On a boat's stern gantry, an upright stands behind a horizontal rail and must be held against rocking fore and aft by a strut in the corner between them. Both members are 38.1 mm wide with a slot down the middle that takes M6 nuts anywhere along it; measured from the corner, a flat plate covers the first 152 mm of the rail, and the upright is free from 55 to 270 mm. Motor thrust pushes or pulls the upright with up to 350 N, about 185 mm above the rail, in spray and sun, and 80 struts are needed a year.

At 45 degrees, 350 N along the boat becomes 350 × √2 = 500 N along the strut. That is little for a 25.4 mm slotted profile in 6063-T6, so I saw it from stock with a mitre at each end.

The long side measures 298 mm and reaches 211 mm along each member. The foot then begins 175 mm from the corner, 23 mm clear of the plate, and the head stays below the 270 mm limit.

One M6 screw holds each end, square to the member and not to the strut. It needs a flat seat inside the sloping end, so an 11.1 mm bore is milled from the long side down to 11 mm above the mitred face. The head sits in that bore, and a straight key reaches it. Each member takes 350 N square to its face and another 350 N along its slot. The pull alone is about 17 MPa in the screw, but along the slot only friction holds the strut, so the screw must be tight. At 6 N m it clamps with about 5 kN, which is 250 MPa in the screw, and with a friction of 0.15 the joint holds (5000 − 350) × 0.15 = 700 N, twice the load.

The model, in OpenSCAD:

```openscad
// Brace. The origin is the middle of its axis, not the corner between the members;
// its long side, which faces away from that corner, is up.

$fn = 96;

eps = 0.01;

SIDES = [-1, 1];  // the brace's two ends
CLEAR = 6.6;  // M6 clearance hole
BRACE_SIDE = 25.4;
BRACE_SLOT = [3.25, 2.2, 7, 8.5, 4.6];  // opening, lip, half, foot, floor
BRACE_CORE = 5.2;
BRACE_RUN = 211;  // leg of the 45 degree brace
BRACE_SCREW = 27;  // screw from its toe
BRACE_SEAT = 11;  // seat over its foot
BRACE_BORE = 11.113;
BORE_END = 40;  // from the mitre, past the long side

BRACE_LENGTH = BRACE_RUN * sqrt(2) - BRACE_SIDE;  // between the mitres, on its axis

// One T-slot, in the face that looks along +x.
module slot(face, size) {
    opening = size[0];
    lip = size[1];
    half = size[2];
    foot = size[3];
    floor_at = size[4];
    floor_half = half - foot + floor_at;
    polygon([
        [face + eps, -opening], [face - lip, -opening], [face - lip, -half],
        [foot, -half], [floor_at, -floor_half],
        [floor_at, floor_half], [foot, half],
        [face - lip, half], [face - lip, opening], [face + eps, opening]
    ]);
}

// Section of the 1010 T-slot profile.
module profile() {
    r = BRACE_SIDE / 16;
    difference() {
        offset(r = r) square(BRACE_SIDE - 2 * r, center = true);
        for (turn = [0, 90, 180, 270])
            rotate(turn) slot(BRACE_SIDE / 2, BRACE_SLOT);
        circle(d = BRACE_CORE);
    }
}

// Everything between the two 45 degree mitres.
module mitres() {
    middle = BRACE_LENGTH / 2;
    z = BRACE_SIDE / 2 + 1;
    rotate([90, 0, 0])
        linear_extrude(BRACE_SIDE + 2, center = true)
            polygon([
                [-middle + z, -z], [middle - z, -z],
                [middle + z, z], [-middle - z, z]
            ]);
}

// Clearance hole and head bore, from the mitred end inward along +z.
module screw_hole() {
    translate([0, 0, -eps])
        cylinder(d = CLEAR, h = BRACE_SEAT + 2 * eps);
    translate([0, 0, BRACE_SEAT])
        cylinder(d = BRACE_BORE, h = BORE_END - BRACE_SEAT);
}

// Where each screw leaves its mitred end, and the way in; the brace lies along X with its long side up.
module brace_screws() {
    along = BRACE_SCREW / sqrt(2);
    for (s = SIDES)
        translate([s * ((BRACE_LENGTH + BRACE_SIDE) / 2 - along), 0, BRACE_SIDE / 2 - along])
            rotate([0, -s * 45, 0])
                screw_hole();
}

difference() {
    intersection() {
        rotate([90, 0, 90])
            linear_extrude(2 * BRACE_LENGTH, center = true)
                profile();
        mitres();
    }
    brace_screws();
}
```
